A pipette's handle is open at the back, where its tip ejector runs. This cover closes the opening and forms part of the grip. Heights are from the handle's foot, distances behind the plunger axis.
- Handle edge to meet: 10 behind at the foot, 14.2 at height 23, 17 at 50, 17.6 at 69.
- Outline to continue: half ellipse centred 2 behind; half width 12.1 and rear reach 22 at the foot, 13.4 and 25.9 at height 50.
- Recesses on both sides to hold it: in the body, 11.9 to 13.3 behind, up to height 2.75, starting 7.85 off centre; in the counter frame, 18.1 to 19.5 behind, from height 62.25, starting 6.7 off centre.
- Ejector: a shank centred 20.5 behind moves inside. It tapers from Ø7.8 at its top to Ø7.3 at its lower end, which descends to height 50.5; its Ø13.6 rim descends to height 69.3.
- Goes on from behind, after the ejector.
- Wiped with 70% ethanol; steamed at 121 °C.
- 20,000 a year.

Four beads hold the cover, two at the foot and two near the top, so it needs no screws in the palm. They reach about 0.5 mm behind the body's edge and 0.4 mm behind the frame's. The sides must spring apart by that much as the cover is pushed on, which suits polypropylene: it flexes without cracking, is light, and bears ethanol and 121 °C steam. Injection moulding gives the curved shell and its beads in one piece at 20,000 a year.

The back wall is 1.3 to 1.5 mm thick. That leaves about 0.5 mm to the ejector's shank at the closest point of its stroke. Level with the shank's centre the top edge is 69.3 mm high. It slopes down toward the back, so there it stays below the ejector's rim when that is fully pressed.

The outside carries on the handle's curve, with a 0.2 mm gap along the seam so that the two edges do not hold each other apart.

CAD program (CadQuery, mm):

```python
"""Cover."""

from math import cos, hypot, pi, radians, sin, sqrt
import cadquery as cq

WIDEST_X = 2
OUTSIDE = [(0, 12.1, 11.2, 22, 0), (12, 12.6, 11.8, 23.1, 0), (38, 13.3, 12.5, 25.3, 0), (50, 13.4, 13.2, 25.9, 0),
           (60, 13.4, 14.1, 26.2, 0), (67, 13.4, 14.3, 26.3, 0), (76, 13.3, 13.7, 26.4, 0), (83, 13.2, 13.1, 26.4, 0),
           (87.5, 13.2, 13.9, 26.4, 0), (91, 13.2, 17, 26.4, 0), (93.3, 13.2, 24, 26.4, 0.1), (94.8, 13.2, 32, 26.4, 1),
           (96, 13.2, 39, 26.4, 2.6), (97, 13.2, 41.3, 26.4, 1.6), (99.5, 13.2, 42.2, 26.4, 0), (125, 13.2, 42.2, 26.4, 0)]
INSIDE = [(-3, 10.65, 9.8, 20.4), (12, 10.85, 10.2, 21.6), (38, 11.15, 10.8, 23.9), (52, 11.3, 11, 24.7), (65, 11.45, 11.2, 24.95),
          (82, 11.65, 11.45, 25.2), (88, 11.7, 12, 25.25), (92.5, 11.75, 15.2, 25.3), (94.8, 11.8, 22, 25.35), (96, 11.83, 27, 25.4),
          (99, 11.87, 28.2, 25.45), (125, 12.15, 28.6, 25.8)]
BOW = (50, 85, 100, 125)  # the rows take on the curve of the top, and lose it again above the handle
HOOK_X, HOOK_R, DIP_R, HOOK_BLEND = -22, 24, 42, 32
SEAM = [(7.6, -13), (10, 0), (14.2, 23), (17, 50), (17.6, 69), (16.5, 100)]  # x, z of the handle's back edge
SEAM_GAP, COVER_H = 0.2, 69.3
BEAD_W, BEAD_H = 1.2, 2.5
BEADS = [(13.2, 7.95, 0), (19.4, 6.8, 62.5)]  # x of the catch, y of the crest, z of the lower end
SWIVEL_X = 20.5
DIP_X = HOOK_X + (HOOK_R + DIP_R) * sin(radians(HOOK_BLEND))
BLEND_X = HOOK_X + HOOK_R * sin(radians(HOOK_BLEND))


def crest(x):
    """Height of the handle's top edge over its height on the axis: a dip, then the arch of the hook."""
    dip = sqrt(DIP_R**2 - DIP_X**2)
    if x > BLEND_X:
        return dip - sqrt(DIP_R**2 - (x - DIP_X) ** 2)
    return dip - (HOOK_R + DIP_R) * cos(radians(HOOK_BLEND)) + sqrt(HOOK_R**2 - (x - HOOK_X) ** 2)


def behind_seam(gap=0):
    points = [(x + gap, z) for x, z in SEAM]
    return (
        cq.Workplane("XZ")
        .moveTo(*points[0])
        .spline(points[1:], includeCurrent=True)
        .lineTo(60, points[-1][1])
        .lineTo(60, points[0][1])
        .close()
        .extrude(50, both=True)
    )


def oval(z, half, front, back, droop=0, bow=0):
    """A section of the handle: two half ellipses, which bow lifts toward the curve of the top."""
    halves = []
    for way, reach in ((-1, front + WIDEST_X), (1, back - WIDEST_X)):
        turns = [k * pi / 16 for k in range(17)]
        plan = [(WIDEST_X + way * reach * sin(t), -way * half * cos(t), z - droop * (way < 0) * sin(t) ** 6) for t in turns]
        slope = bow * (crest(WIDEST_X + 0.5) - crest(WIDEST_X - 0.5))
        ends = [cq.Vector(1, 0, slope) * (side * way * reach * pi / 16) for side in (1, -1)]
        points = [cq.Vector(x, y, h + bow * crest(x)) for x, y, h in plan]
        halves.append(cq.Edge.makeSpline(points, tangents=ends, parameters=list(range(17)), scale=False))
    return cq.Wire.assembleEdges(halves)


def flowing(rows, count=60):
    """A smooth body: sections at even steps on curves that pass through the rows and never overshoot them."""
    steps = [hypot(b[0] - a[0], (b[2] - a[2]) / 2) for a, b in zip(rows, rows[1:])]
    rates = [[(q - p) / h for p, q in zip(a, b)] for a, b, h in zip(rows, rows[1:], steps)]
    slopes = [rates[0], *([2 * p * q / (p + q) if p * q > 0 else 0 for p, q in zip(a, b)] for a, b in zip(rates, rates[1:])), rates[-1]]
    sections = []
    for i in range(count):
        s, k = i * sum(steps) / (count - 1), 0
        while k < len(steps) - 1 and s > steps[k]:
            s, k = s - steps[k], k + 1
        t, h = s / steps[k], steps[k]
        row = [a + (b - a) * ease(t) + h * t * (1 - t) * (p * (1 - t) - q * t) for a, b, p, q in zip(rows[k], rows[k + 1], slopes[k], slopes[k + 1])]
        sections.append(oval(*row, bow=ease((row[0] - BOW[0]) / (BOW[1] - BOW[0])) * ease((BOW[3] - row[0]) / (BOW[3] - BOW[2]))))
    return cq.Workplane(obj=cq.Solid.makeLoft(sections))


def ease(t):
    t = min(max(t, 0), 1)
    return t * t * (3 - 2 * t)


def cover_blank():
    below_top = (
        cq.Workplane(cq.Plane(origin=(SWIVEL_X, 0, COVER_H), xDir=(1, 0, -0.15), normal=(0.15, 0, 1)))
        .rect(200, 200)
        .extrude(-200)
    )
    return flowing(OUTSIDE).intersect(behind_seam(SEAM_GAP)).intersect(below_top)


def bead_relief():
    """The room behind the cover's lower beads, open to its foot."""
    x, y, z = BEADS[0]
    return (
        cq.Workplane("XY", origin=(0, 0, z + BEAD_H))
        .polyline([(x, -y - 0.75), (x + 1.7, -y), (x + 1.7, y), (x, y + 0.75)])
        .close()
        .extrude(-20)
    )


def cover_room():
    room = flowing(INSIDE).union(bead_relief())
    for x, y, z in BEADS:
        # snap beads
        beads = (
            cq.Workplane("XY", origin=(0, 0, z + BEAD_H / 2))
            .pushPoints([(x - BEAD_W / 2, side * (y + 1)) for side in (1, -1)])
            .box(BEAD_W, 2, BEAD_H)
        )
        room = room.cut(beads)
    return room


result = cover_blank().cut(cover_room())
```
